Please design the wheel centre for a small classroom robot. All distances run outward from the outer face of the robot's side wall.

The drive shaft is plastic, 5.4 mm in diameter with two flats 3.7 mm apart, and ends at 7.5 mm. It comes through an 8 mm hole in the wall. Two screw heads beside it reach 2.9 mm, centred 22.3 mm from the shaft's axis.

A rubber tyre sits from 5 to 20 mm. Its two beads are each 2.7 mm wide, with a free bore of 52.5 mm, and it is hollow between them out to 59.6 mm diameter.

The wheel carries up to 3 N and passes 0.08 N m when the motor stalls. Pupils push it on and pull it off by hand. It runs indoors. We need 6,000 a year.

Only 2.5 mm of shaft reaches past the tyre's inner face, too little to drive on. So the boss stands out 4.5 mm toward the wall, leaving 0.5 mm there, and the socket becomes 7 mm deep.

The flats carry the torque: 80 N mm over an arm of about 2.6 mm is 31 N on each, or some 2 MPa on average, which ABS bears easily. They have 0.06 mm play at the socket's floor and half a degree of draft. Four ramped crush ribs, 0.15 mm tight across the shaft's round sides, hold the wheel on; the pull-off force needs a test.

The rim is 54 mm, so the tyre stretches by 1.5 mm. A band 0.8 mm high fits between the beads and stops the tyre from walking off.

Eight teardrop openings pierce the 2.4 mm disc. Collars with 1.2 mm walls, tied by thin webs, back it up. The piece is injection moulded and gated at mid-rim, where the tyre hides the scar.

The model, in CadQuery:

```python
"""Hub. z = 0 is the tyre's inner face, 5 mm out from the side wall's outer face, and +z points away from the robot."""

import math
import cadquery as cq

BOTH = (-1, 1)
SHEET = 1.5
TYRE_W = 15
WHEEL_GAP = 5
SHAFT_D = 5.4
SHAFT_FLATS = 3.7
SHAFT_OUT = 9
RIM_D, RIM_BORE, LIP_BORE, BAND_H = 54, 50, 49, 0.8
DISC_T, DISC_FLAT_D, DISC_TOP, DISC_EDGE_R, DISC_EDGE = 2.4, 14, 14, 22.5, 10.6
HUB_BOSS_D, HUB_BOSS_OUT, HUB_HOLE, LEAD_IN, ROOT_R = 10.4, 4.5, 3, 0.4, 0.8
SOCKET_PLAY, SOCKET_DRAFT = 0.06, 0.5  # the play is at the socket's floor; its flats drive
SOCKET_FIT = 0.15  # four crush ribs grip the shaft's round sides; the wheel should go on and come off with 25 to 70 N, still to be tested
CRUSH_R, CRUSH_ANGLE, CRUSH_L, CRUSH_RAMP = 0.5, 22, 3, 1.5  # at the socket's floor, each behind a ramp
SOCKET_FLOOR = SHAFT_OUT - SHEET - WHEEL_GAP
OPENINGS, OPENING_R, OPENING_W, OPENING_OUT, OPENING_IN = 8, 16, 6.8, 4, 4.9
OPENING_DRAFT, COLLAR_END, COLLAR_T, OPENING_BLEND = 4, 4.5, 1.2, 0.8  # the teardrops go right through, as deep tubes
RIB_L, RIB_T, RIB_FOOT = 4, 1.2, 2
WEB_FOOT, WEB_T, WEB_RING_R = 7, 1, 13.7
TYRE_WALL = 2.7
DRAFT = 1


def flatted_sketch(d, flats):
    """A circle with two flats that face +y and -y."""
    return cq.Sketch().circle(d / 2).rect(d + 1, flats, mode="i").clean()


def disc_underside(r):
    """Height of the cone that forms the inner face of the hub's disc."""
    fall = (DISC_TOP - DISC_EDGE) / (DISC_EDGE_R - DISC_FLAT_D / 2)
    return DISC_TOP - DISC_T - (r - DISC_FLAT_D / 2) * fall


def polar_copies(shape, radius, count, start=0):
    """Copies of a shape, turned evenly about the z axis."""
    return cq.Workplane().polarArray(radius, start, 360, count).eachpoint(lambda loc: shape.moved(loc))


def opening_funnel(wall, top):
    """Half an ellipse toward the rim and a longer half toward the boss, widening toward the outside."""
    funnel = cq.Workplane()
    for z in (COLLAR_END, top):
        grow = wall + (z - COLLAR_END) * math.tan(math.radians(OPENING_DRAFT))
        half_w = OPENING_W / 2 + grow
        funnel = (
            funnel.copyWorkplane(cq.Workplane(origin=(0, 0, z)))
            .moveTo(0, -half_w)
            .ellipseArc(OPENING_OUT + grow, half_w, -90, 90)
            .ellipseArc(OPENING_IN + grow, half_w, 90, 270)
            .close()
        )
    return funnel.loft().val()


def collars_and_webs():
    """Behind the hub's disc: a collar round each opening, tied by webs to the boss and to its neighbours."""
    root = HUB_BOSS_D / 2 - 1
    height = DISC_TOP - WEB_FOOT
    foot = cq.Workplane(origin=(0, 0, WEB_FOOT))
    ring = (
        foot.circle(WEB_RING_R + WEB_T / 2).extrude(height, taper=-DRAFT)
        .cut(cq.Workplane(origin=(0, 0, WEB_FOOT)).circle(WEB_RING_R - WEB_T / 2).extrude(height, taper=DRAFT))
    )
    webs = (
        cq.Workplane(origin=(0, 0, WEB_FOOT))
        .polarArray((WEB_RING_R + root) / 2, 0, 360, OPENINGS)
        .rect(WEB_RING_R - root, WEB_T)
        .extrude(height, taper=-DRAFT)
    )
    envelope = (
        cq.Workplane("XZ")
        .polyline([(root + 0.5, 0), (RIM_BORE / 2, 0)]
                  + [(r, disc_underside(r) + DISC_T / 2) for r in (RIM_BORE / 2, root + 0.5)])
        .close()
        .revolve(360, (0, 0), (0, 1))
    )
    collars = polar_copies(opening_funnel(COLLAR_T, DISC_TOP), OPENING_R, OPENINGS)
    return ring.union(webs).union(collars).intersect(envelope)


rim, bore, lip, boss = RIM_D / 2, RIM_BORE / 2, LIP_BORE / 2, HUB_BOSS_D / 2
band = rim + BAND_H  # between the tyre's beads, to keep it on
lean, bead = 0.2, TYRE_WALL + 0.1  # draft over a wall's height; the seat of each tyre bead
hub = (
    cq.Workplane("XZ")
    .polyline([
        (DISC_FLAT_D / 2, DISC_TOP), (HUB_HOLE / 2, DISC_TOP), (HUB_HOLE / 2 - lean, SOCKET_FLOOR), (0, SOCKET_FLOOR),
        (0, -HUB_BOSS_OUT), (boss - lean / 2, -HUB_BOSS_OUT),
        (boss + lean / 2, disc_underside(boss + lean / 2)), (bore - lean, disc_underside(bore - lean)), (bore, 0),
        (rim - LEAD_IN, 0), (rim, LEAD_IN), (rim + 0.05, bead),
        (band - 0.1, bead + 0.3), (band, TYRE_W / 2), (band - 0.1, TYRE_W - bead - 0.3),
        (rim + 0.05, TYRE_W - bead), (rim, TYRE_W - LEAD_IN), (rim - LEAD_IN, TYRE_W), (lip, TYRE_W), (lip - 0.5, DISC_EDGE + 1.2),
    ])
    .sagittaArc((DISC_EDGE_R, DISC_EDGE), 0.35)
    .close()
    .revolve(360, (0, 0), (0, 1))
)
hub = (
    hub.edges("%CIRCLE")
    .filter(lambda e: abs(e.Center().z - disc_underside(e.radius())) < 0.01)
    .fillet(ROOT_R)
)

# Teardrop openings, each a funnel through a collar, blended into the outer face
hub = hub.union(collars_and_webs()).cut(polar_copies(opening_funnel(0, TYRE_W), OPENING_R, OPENINGS))
dish = max(hub.faces().vals(), key=lambda face: (len(face.innerWires()), face.BoundingBox().zmin))
hub = hub.newObject([dish]).edges("%BSPLINE").fillet(OPENING_BLEND)

# Gussets between rim and disc
rib_top = disc_underside(bore) + 1
rib = (
    cq.Workplane(origin=(bore + 0.3, 0, RIB_FOOT))
    .rect(1.2, RIB_T - lean)
    .copyWorkplane(cq.Workplane(origin=(bore + 0.9 - (RIB_L + 0.9) / 2, 0, rib_top)))
    .rect(RIB_L + 0.9, RIB_T)
    .loft()
)
hub = hub.union(polar_copies(rib.val(), 0, OPENINGS))

# Socket for the TT gear motor's shaft, 5.4 with flats 3.7 apart
socket_depth = SOCKET_FLOOR + HUB_BOSS_OUT + LEAD_IN
socket_play = SOCKET_PLAY + 2 * socket_depth * math.tan(math.radians(SOCKET_DRAFT))  # at the socket's mouth
socket = (
    cq.Workplane(origin=(0, 0, SOCKET_FLOOR))
    .placeSketch(
        flatted_sketch(SHAFT_D + SOCKET_PLAY, SHAFT_FLATS + SOCKET_PLAY),
        flatted_sketch(SHAFT_D + socket_play, SHAFT_FLATS + socket_play).moved(cq.Location((0, 0, -socket_depth))),
    )
    .loft()
)
hub = hub.cut(socket).edges("<Z").chamfer(LEAD_IN)
crush_foot = SOCKET_FLOOR - CRUSH_L
crush_rib = (
    cq.Workplane("XZ")
    .polyline([(0, crush_foot - CRUSH_RAMP), (CRUSH_R / 2, crush_foot - CRUSH_RAMP), (CRUSH_R, crush_foot),
               (CRUSH_R, SOCKET_FLOOR + LEAD_IN), (0, SOCKET_FLOOR + LEAD_IN)])
    .close()
    .revolve(360, (0, 0), (0, 1))
)
for side in BOTH:
    hub = hub.union(polar_copies(crush_rib.val(), (SHAFT_D - SOCKET_FIT) / 2 + CRUSH_R, 2, side * CRUSH_ANGLE))

result = hub
```
